Our vacuum pump catches liquid before and after its heads in 500 ml flasks. This part joins a flask to the gas line and must drop liquid in either flow direction.

Depths count from the underside of a level 3 mm holder with a 30.5 mm hole. Above it, an 8 mm high M30 x 1.5 ring nut clamps the part, and an R1/4 nozzle stands upright. An R1/4 elbow enters sideways at 9.5 mm, its port face 23.9 mm from the axis. The flask's S35 socket centres at 36.5 mm, on a 30 x 2 O-ring. Its 0.8 mm clip snaps round a 32 mm diameter at 30 mm; only the neck may pass below 28 mm.

Hoses push down with 100 N; hose and flask weigh 10 N. Solvent, water and HCl vapour, 2.2 m³/h, down to 9 mbar, 10 to 40 °C. 3,000 a year.

Liquid falls out where the gas slows and turns. A dip tube runs down from the nozzle port and ends 2.5 mm inside the neck's mouth; the side port opens into the space round it. Between the tube's 53 mm² tip and the 434 mm² round it, the speed changes eightfold, and the gas must turn above the flask in either direction.

Ports, dip tube and neck come out of one injection moulding. Glass-filled polypropylene takes water and HCl and is stiff enough for the threads. Some solvents swell it, so that is to be tested. The 59 mm drum is cored from below to avoid a thick lump. Its side port is sunk 5.6 mm to bring the elbow in to its place.

The 34.92 mm ball and the grooves for O-ring and clip are turned afterwards, as a mould's parting line would leak there. The ports are tapped.

Its 2.5 mm roof must be tested at 100 N.

The model, in build123d:

```python
"""Separator head."""

from math import radians, tan
from build123d import *

UP = (Align.CENTER, Align.CENTER, Align.MIN)
DOWN = (Align.CENTER, Align.CENTER, Align.MAX)
CUT = Mode.SUBTRACT
DRAFT = 1
CASE_L = 172
END = CASE_L / 2
PORT_Z = 22
PORT_HOLE = 14.5
BOSS_D = 18.8
PIPE_D = 13.16
PIPE_CORE = 11.5
PORT_L = 10
PIPE_IN = 7.4
STEM_L = 29
SEPARATOR_X = 62.5
DRUM_D, DRUM_H, DRUM_WALL = 59, 27, 2.5
RING_THREAD = 30
SPIGOT_H = 11
BALL_D, BALL_Z, NECK_L, NECK_BORE = 34.92, -36.5, 44.5, 27  # ball of spherical joint S35, ISO 641
SEAL_GROOVE_D, SEAL_GROOVE_W, SEAL_Z = 30.9, 2.7, BALL_Z - 3
LINE_X, SIDE_Z, NOZZLE_Z = END + PORT_Z, -9.5, 6
SIDE_PORT = (LINE_X - SEPARATOR_X - STEM_L + PIPE_IN, 0, SIDE_Z)
DIP_D, DIP_BORE, DIP_Z = 14, 9, -42
CLIP_Z = -30
CLIP_GROOVE_D = 32
CLIP_GROOVE_W = 1.5


def round_corners(section, outline):
    for r, z, radius in (corner for corner in outline if len(corner) == 3):
        fillet(section.vertices().sort_by_distance((r, z))[0], radius)


def turned(*outline):
    """A solid of revolution about z from (radius, height) corners; a third number rounds the corner."""
    with BuildPart() as solid:
        with BuildSketch(Plane.XZ) as section:
            Polygon(*[corner[:2] for corner in outline], align=None)
            round_corners(section, outline)
        revolve(axis=Axis.Z)
    return solid.part


def tapered(d, start, end, draft=DRAFT):
    """A drafted round of diameter d at height start, narrowing toward end."""
    return turned((0, start), (d / 2, start), (d / 2 - abs(end - start) * tan(radians(draft)), end), (0, end))


SIDE_PLANE = Plane(SIDE_PORT, (0, 1, 0), (1, 0, 0))
SIDE_SUNK = DRUM_D / 2 + 0.5 - SIDE_PORT[0]


def side_gallery():
    mouth, core = PORT_HOLE / 2, PIPE_CORE / 2 - 0.1
    return SIDE_PLANE * turned((0, SIDE_SUNK), (mouth + 0.1, SIDE_SUNK), (mouth, 0), (core, 0), (core - 0.15, -PORT_L - 4), (0, -PORT_L - 4))


def separator_moulding():
    r, wall, boss, core = DRUM_D / 2, DRUM_WALL, BOSS_D / 2, PIPE_CORE / 2 - 0.1
    with BuildPart() as hollow:  # the drum is cored from below, round the neck and the side port's boss
        add(tapered(DRUM_D - 5, -DRUM_H, -wall))
        with BuildSketch(SIDE_PLANE.offset(SIDE_SUNK)):
            Circle(boss)
            Trapezoid(BOSS_D, 8, 92, align=(Align.CENTER, Align.MIN))
        extrude(amount=-r, mode=CUT)
    with BuildPart() as head:
        Cylinder(r, DRUM_H, align=DOWN)
        with Locations([(0, 0, -7.5 - 7 * i) for i in range(3)]):
            add(turned((r - 0.9, 0), (r, -0.7), (r, 0.7)), mode=CUT)
        with Locations(SIDE_PLANE):
            Cylinder(boss - 0.3, SIDE_SUNK, align=UP)
        add(hollow.part, mode=CUT)
        add(tapered(BALL_D + 1.2, -wall, -NECK_L, 0.6))
        add(tapered(NECK_BORE, -NECK_L, -wall, 0.6), mode=CUT)
        add(turned((0, -1), (boss - 0.5, -1), (boss - 0.8, -7), (DIP_D / 2, -10), (DIP_D / 2 - 0.4, DIP_Z), (0, DIP_Z)))  # dip tube
        add(turned((0, -1), (RING_THREAD / 2, -1), (RING_THREAD / 2, SPIGOT_H), (12.2, SPIGOT_H), (12, 0), (boss + 0.2, 0), (boss, NOZZLE_Z), (0, NOZZLE_Z)))
        add(turned((0, NOZZLE_Z), (core, NOZZLE_Z), (core - 0.15, -7), (DIP_BORE / 2, -9), (DIP_BORE / 2 - 0.4, DIP_Z), (0, DIP_Z)), mode=CUT)
        add(side_gallery(), mode=CUT)
    return head.part


with BuildPart() as head:
    add(separator_moulding())
    with BuildSketch(Plane.XZ):  # the neck is turned to its ball, with grooves for the O-ring and the clip
        Polygon((0, -NECK_L), (22, -NECK_L), (22, CLIP_Z), (0, CLIP_Z), align=None)
        with Locations((0, BALL_Z)):
            Circle(BALL_D / 2, mode=CUT)
            Rectangle(BALL_D, NECK_L, align=(Align.CENTER, Align.MIN), mode=CUT)
        with Locations((SEAL_GROOVE_D / 2, SEAL_Z)):
            Rectangle(4, SEAL_GROOVE_W, align=(Align.MIN, Align.MAX))
        with Locations((CLIP_GROOVE_D / 2, CLIP_Z)):
            Rectangle(4, CLIP_GROOVE_W, align=Align.MIN)
    revolve(axis=Axis.Z, mode=CUT)
    with Locations(SIDE_PLANE, (0, 0, NOZZLE_Z)):
        Hole(PIPE_D / 2, PORT_L)

result = head.part
```
